A robot's wrist motors heat an aluminium plate at the end of a carbon tube, which carries little of that heat away. This part stands on the plate and should pass at least 5 W to still room air when it is 40 K warmer. The plate has a round recess for it, 58.2 mm across and 1 mm deep, with an M4 screw on the axis that comes down through the part; the screw's 8 mm spacer stands inside and ends 49 mm above the recess floor. A post passes 31 mm from the axis, and the wrist drive hangs 67 mm above the plate. When the wrist is fully bent, the tool drive comes down to 53 mm above the plate, over the part's outer edge. It rides on a moving arm, so weight counts. 200 are needed a year.

At 40 K a can this small gives still air about 7 W/m²K and, anodised, radiates another 5.6. Its outline, 58 mm across and 50 mm high with the top edge chamfered, has 0.0114 m². That makes 3.2 W to the air and 2.6 W of radiation, of which the post and the drives hide about a fifth. So some 5.2 W remain: enough, but within the error of such a sum, so one drum should be measured before the batch is made. Four grooves, 7 mm wide and 2.4 mm deep, are too shallow to add much to this, but they save 32 g.

Only the outside works, so the drum is hollow: turned from 6061-T6 with a 51 mm bore, it weighs about 60 g. The wall is 3.5 mm at the ribs and 1.1 mm under the grooves.

The open end sits in the plate's recess, which centres it and gives the heat a metal path. The closed end is 2 mm thick and rests on the spacer, so the screw's clamp doesn't bear on the thin wall. But nothing then presses the rim down: a spacer that is 0.1 mm long holds it off the recess floor, and full of air that gap would cost about 20 K at 5 W. The rim is therefore set in thermal paste of 2 W/mK, in which the same gap costs about 0.5 K. The top edge has a 3 mm chamfer, since people handle the arm there. Grey anodising protects the surface and lets it radiate; a bare drum would pass only about 3.4 W.

The model, in build123d:

```python
"""Cooling drum. A ribbed can that sheds the wrist's heat, which the carbon tube can't take away."""

from build123d import *

CLEAR = {3: 3.4, 4: 4.5, 5: 5.5, 6: 6.6}
LEAD_IN = 0.4
DRUM = 58
DRUM_LENGTH = 50
DRUM_BORE = 51
DRUM_SEAT = 1
DRUM_END = 2
DRUM_RIBS = (8, 18, 28, 38)


def path_of(profile):
    """A turned piece's outline. A corner is (r, z) or (r, z, chamfer); a lone number is the radius of an arc to the next corner."""
    corners = [p for p in profile if isinstance(p, tuple)]
    path = []
    for p in profile:
        if isinstance(p, tuple) and len(p) == 3:
            k = corners.index(p)
            here = Vector(p[:2])
            path += [here + (Vector(q[:2]) - here).normalized() * p[2] for q in (corners[k - 1], corners[(k + 1) % len(corners)])]
        else:
            path.append(Vector(p) if isinstance(p, tuple) else p)
    return path


def section(profile):
    path = path_of(profile)
    with BuildSketch(Plane.XZ) as sketch:
        with BuildLine():
            for k, p in enumerate(path):
                after = path[(k + 1) % len(path)]
                if not isinstance(p, Vector):
                    RadiusArc(path[k - 1], after, p)
                elif isinstance(after, Vector):
                    Line(p, after)
        make_face()
    return sketch.sketch


def drill(points, d, start, end, plane=Plane.XY):
    """Round holes along the plane's normal, between two heights."""
    with Locations(*[plane.location * Pos(x, y, (start + end) / 2) for x, y in points]):
        Cylinder(d / 2, abs(end - start), mode=Mode.SUBTRACT)


def drum_profile():
    """The spacer may hold the rim, at z = 0, just off the plate, so the rim is set in thermal paste."""
    r, top, ribs = DRUM / 2, DRUM_LENGTH + DRUM_SEAT, []
    for z in DRUM_RIBS:
        ribs += [(r, z - 3.5), (r - 2.4, z - 3.5), (r - 2.4, z + 3.5), (r, z + 3.5)]
    return [(DRUM_BORE / 2, 0, LEAD_IN), (r, 0, LEAD_IN), *ribs, (r, top, 3), (0, top), (0, top - DRUM_END), (DRUM_BORE / 2 - 2, top - DRUM_END), (DRUM_BORE / 2, top - DRUM_END - 2)]


with BuildPart() as part:
    revolve(section(drum_profile()), Axis.Z)
    drill([(0, 0)], CLEAR[4], 0, DRUM_LENGTH + DRUM_SEAT)

result = part.part
```
